- Closes the top of a servo's case and holds the upper ends of its gear train. Splashes and dust outside.
- Datum: middle of the joint with the case; x toward the output, z up; mm.
- Case: 40 x 20, corners R2; inside its 0.5 rim it is open 1.7 deep. A 0.4 cord seals the joint.
- Output, x 10: 6 x 10 x 2.5 ball bearing from z 4.1, up to 510 N; a 0.6 O-ring above it on the 6 shaft; the horn starts at z 8.
- Centre pin, x -1: bush 3.82 x 2.4 from z 3.9, 470 N.
- Far pin, x -9.7: 1.47 thick, ends at z 5.9; its gear ends at z 3.8.
- Turning inside: 17.15 wheel on the output axis to z 1.3; 14.2 wheel on the centre axis, z 1.6 to 3.8; 9.8 drum on the far axis to z 1.3.
- A 2 mm pin, 6 from the output axis, top at z 4, must stop at ±105 degrees.
- Six M2 screws, heads 3.4, each with a 0.3 sealing ring: (±17.5, ±7.5), (3.2, ±7.75).
- 3,000 a year.

Three seats must line up with axes in the case, so I mill the cover from 6061-T6 and cut the spigot, gear rooms and seats in one clamping. It is then anodised.

The spigot is 1.6 mm deep with 0.03 mm of play a side. Its groove leaves the cord 0.3 mm, a 25% squeeze. Inside, the rooms step up at z 1.6, 4.3 and 6, following the wheels; the last leaves a 1 mm roof. The large wheel has 0.2 mm round it.

The last room's R1.1 corners leave a rib, 5.4 mm wide at its narrowest, that ties the bush's 6.4 mm boss to the bearing seat. The stop is a 3 mm wide arc in the second room, whose ends meet the pin at ±105 degrees. Bearing and O-ring together reach z 7.35, above the 7 mm top face, so a 0.9 mm boss covers them and still clears the horn by 0.1 mm.

Screw heads sit in open recesses 1.9 mm deep, each over a 2.7 mm seat for its ring.

The model, in CadQuery:

```python
"""Top cover. Z counts from the servo's base: the joint with the case, z 0 in the brief, is at 30 here."""

import math
import cadquery as cq

LENGTH, WIDTH, HEIGHT, CORNER_R = 40, 20, 37, 2
TOP_SEAM_Z = 30
TOP_CHAMFER = 0.6
BOSS_D, BOSS_H, BOSS_BEVEL = 13.2, 0.9, 0.7
SCREW_HOLE = 2.2
CORNER_X, CORNER_Y, SIDE_X, SIDE_Y = 17.5, 7.5, 3.2, 7.75
CORNERS = [(i * CORNER_X, j * CORNER_Y) for i, j in ((1, 1), (-1, 1), (-1, -1), (1, -1))]
SIDES = [(SIDE_X, SIDE_Y), (SIDE_X, -SIDE_Y)]
RECESS_R = 1.9
SIDE_RECESS_R = 1.8
TOP_RECESS_Z = 35.1
END_PLAY = 0.05
LIGHT_PRESS = 0.01
LEAD_IN, SMALL_LEAD_IN = 0.3, 0.15  # the small one is for the end of the spigot
OUTPUT_X, LAST_CENTRES, FIRST_CENTRES = 10, 11, 8.7
CENTRE_X = OUTPUT_X - LAST_CENTRES
FAR_X = CENTRE_X - FIRST_CENTRES
FAR_BORE = 1.5
BUSH_D, BUSH_H, DECK_BUSH_Z = 3.8, 2.4, 22.3
FIRST_PINION_H = 2.55
THIRD_PINION_H = 6.5
FIRST_Z = DECK_BUSH_Z + BUSH_H + END_PLAY
THIRD_Z = FIRST_Z + FIRST_PINION_H + END_PLAY
COVER_BUSH_Z = THIRD_Z + THIRD_PINION_H + END_PLAY
BEARING_D = 10
BEARING_W = 2.5
OUTER_RING_BORE = 8.8
UPPER_BEARING_Z = 34.1
STOP_PIN_D = 2
STOP_PIN_R = 6
HARD_STOP = 105
STOP_TRACK_W = 3
RIM_T = 0.5
SPIGOT_H, SPIGOT_PLAY = 1.6, 0.03
ROOM_END_X, GEAR_ROOM_W, OUTPUT_ROOM_D, GEAR_ROOM_Z = -10.3, 16.6, 17.55, 31.6
UPPER_ROOM_W, BEARING_WAY_D, UPPER_ROOM_Z = 14.7, 10.8, 34.3
ROOF_ROOM_W, ROOF_ROOM_X, ROOF_R, ROOF_Z = 12.4, -2.4, 1.1, 36
CENTRE_BOSS_D, FAR_BOSS_D, FAR_THRUST_D, FAR_HOLE_Z = 6.4, 5, 3, 36
BEARING_RELIEF, SHAFT_SEAL_SEAT, SHAFT_SEAL_ROOM, SHAFT_HOLE = 0.1, 7, 0.75, 6.2
GLAND = 0.3
GLAND_W = 0.5
TOP_SEAL_Z = 29.05
SCREW_SEAL_SEAT = (2.7, 0.25)
SPIGOT_Z = TOP_SEAM_Z - SPIGOT_H


def level(z):
    return cq.Workplane("XY", origin=(0, 0, z))


def round_edges(part, d, z):
    """The full circles of diameter d at height z."""
    return part.edges("%CIRCLE").filter(
        lambda e: math.isclose(e.radius(), d / 2, abs_tol=1e-4) and math.isclose(e.Center().z, z, abs_tol=1e-4)
    )


def case_block(z, height, inset=0.0):
    return (
        level(z)
        .rect(LENGTH - 2 * inset, WIDTH - 2 * inset)
        .extrude(height)
        .edges("|Z")
        .fillet(CORNER_R - inset)
    )


def cylinder(x, d, z, top):
    return level(z).center(x, 0).circle(d / 2).extrude(top - z)


def slot(x1, x2, width, z, top):
    """A slot along x, with the centres of its ends at x1 and x2."""
    return level(z).center((x1 + x2) / 2, 0).slot2D(x2 - x1 + width, width).extrude(top - z)


def gear_room():
    """The cover's first level, round the output wheel and the drum on the far axis."""
    return slot(ROOM_END_X, OUTPUT_X, GEAR_ROOM_W, SPIGOT_Z, GEAR_ROOM_Z).union(
        cylinder(OUTPUT_X, OUTPUT_ROOM_D, SPIGOT_Z, GEAR_ROOM_Z)
    )


def upper_room():
    """The cover's second level: the wheel on the centre axis, the way to the bearing, and the stop pin's track, whose ends are the hard stops."""
    end = math.radians(HARD_STOP) - (STOP_TRACK_W - STOP_PIN_D) / 2 / STOP_PIN_R
    inner, outer = STOP_PIN_R - STOP_TRACK_W / 2, STOP_PIN_R + STOP_TRACK_W / 2

    def at(r, angle):
        return (OUTPUT_X + r * math.cos(angle), r * math.sin(angle))

    track = (
        level(SPIGOT_Z)
        .moveTo(*at(outer, -end))
        .threePointArc(at(outer, 0), at(outer, end))
        .tangentArcPoint(at(inner, end), relative=False)
        .threePointArc(at(inner, 0), at(inner, -end))
        .tangentArcPoint(at(outer, -end), relative=False)
        .close()
        .extrude(UPPER_ROOM_Z - SPIGOT_Z)
    )
    return (
        slot(ROOM_END_X, CENTRE_X, UPPER_ROOM_W, SPIGOT_Z, UPPER_ROOM_Z)
        .union(track)
        .union(cylinder(OUTPUT_X, BEARING_WAY_D, SPIGOT_Z, UPPER_ROOM_Z))
    )


def roof_room():
    """The cover's third level, which leaves the two pin bosses and a rib to the bearing seat."""
    room_r, boss_r = ROOF_ROOM_W / 2, CENTRE_BOSS_D / 2
    # centre of the rounded end between the room's wall and the centre boss, from the wall's centre
    wall, boss, gap = room_r - ROOF_R, boss_r + ROOF_R, CENTRE_X - ROOF_ROOM_X
    u = (wall**2 - boss**2 + gap**2) / (2 * gap)
    v = math.sqrt(wall**2 - u**2)
    wall_x, wall_y = ROOF_ROOM_X + u * room_r / wall, v * room_r / wall
    boss_x, boss_y = CENTRE_X + (u - gap) * boss_r / boss, v * boss_r / boss
    return (
        level(SPIGOT_Z)
        .moveTo(ROOM_END_X, room_r)
        .lineTo(ROOF_ROOM_X, room_r)
        .tangentArcPoint((wall_x, wall_y), relative=False)
        .tangentArcPoint((boss_x, boss_y), relative=False)
        .threePointArc((CENTRE_X - boss_r, 0), (boss_x, -boss_y))
        .tangentArcPoint((wall_x, -wall_y), relative=False)
        .tangentArcPoint((ROOF_ROOM_X, -room_r), relative=False)
        .lineTo(ROOM_END_X, -room_r)
        .threePointArc((ROOM_END_X - room_r, 0), (ROOM_END_X, room_r))
        .close()
        .extrude(ROOF_Z - SPIGOT_Z)
        .cut(cylinder(FAR_X, FAR_BOSS_D, SPIGOT_Z, ROOF_Z))
    )


def cover_steps():
    """Diameter and ceiling of each step round the output shaft: bearing seat, relief, seal seat, lip."""
    seat_z = UPPER_BEARING_Z + BEARING_W
    return ((BEARING_D - LIGHT_PRESS, seat_z), (OUTER_RING_BORE, seat_z + BEARING_RELIEF), (SHAFT_SEAL_SEAT, seat_z + SHAFT_SEAL_ROOM), (SHAFT_HOLE, HEIGHT + BOSS_H))


# the case's outline, less the open recesses of the screw heads
reach = 2 * RECESS_R
corner_recesses = (
    level(TOP_RECESS_Z)
    .rarray(2 * (CORNER_X + RECESS_R), 2 * (CORNER_Y + RECESS_R), 2, 2)
    .rect(2 * reach, 2 * reach)
    .extrude(HEIGHT - TOP_RECESS_Z)
    .edges("|Z")
    .fillet(RECESS_R)
)
side_recesses = (
    level(TOP_RECESS_Z)
    .pushPoints([(x, y + math.copysign(RECESS_R, y)) for x, y in SIDES])
    .slot2D(reach + 2 * SIDE_RECESS_R, 2 * SIDE_RECESS_R, 90)
    .extrude(HEIGHT - TOP_RECESS_Z)
)
cover = (
    case_block(TOP_SEAM_Z, HEIGHT - TOP_SEAM_Z)
    .cut(corner_recesses)
    .cut(side_recesses)
    .faces(">Z")
    .edges()
    .chamfer(TOP_CHAMFER)
)
cover = cover.union(
    cylinder(OUTPUT_X, BOSS_D, HEIGHT, HEIGHT + BOSS_H).faces(">Z").edges().chamfer(BOSS_BEVEL)
)

# spigot, with the groove for the seal
cover = cover.union(
    case_block(SPIGOT_Z, SPIGOT_H, RIM_T + SPIGOT_PLAY).faces("<Z").edges().chamfer(SMALL_LEAD_IN)
)
groove_z = TOP_SEAL_Z - GLAND_W / 2
cover = cover.cut(case_block(groove_z, GLAND_W).cut(case_block(groove_z, GLAND_W, RIM_T + GLAND)))

# three levels of room for the gears
cover = cover.cut(gear_room()).cut(upper_room()).cut(roof_room())

# seats of the bearing, the shaft seal, the bush and the far pin
for d, z in cover_steps():
    cover = cover.cut(cylinder(OUTPUT_X, d, GEAR_ROOM_Z, z))
cover = (
    cover.cut(cylinder(CENTRE_X, BUSH_D, COVER_BUSH_Z, COVER_BUSH_Z + BUSH_H))
    .union(cylinder(FAR_X, FAR_THRUST_D, COVER_BUSH_Z, UPPER_ROOM_Z))
    .cut(cylinder(FAR_X, FAR_BORE, COVER_BUSH_Z, FAR_HOLE_Z))
)
for d, z in ((BEARING_D - LIGHT_PRESS, UPPER_ROOM_Z), (BUSH_D, UPPER_ROOM_Z), (FAR_BORE, COVER_BUSH_Z)):
    cover = round_edges(cover, d, z).chamfer(LEAD_IN)

cover = (
    cover.copyWorkplane(level(TOP_RECESS_Z))
    .pushPoints(CORNERS + SIDES)
    .cboreHole(SCREW_HOLE, SCREW_SEAL_SEAT[0], SCREW_SEAL_SEAT[1], TOP_RECESS_Z - SPIGOT_Z)
)

result = cover
```
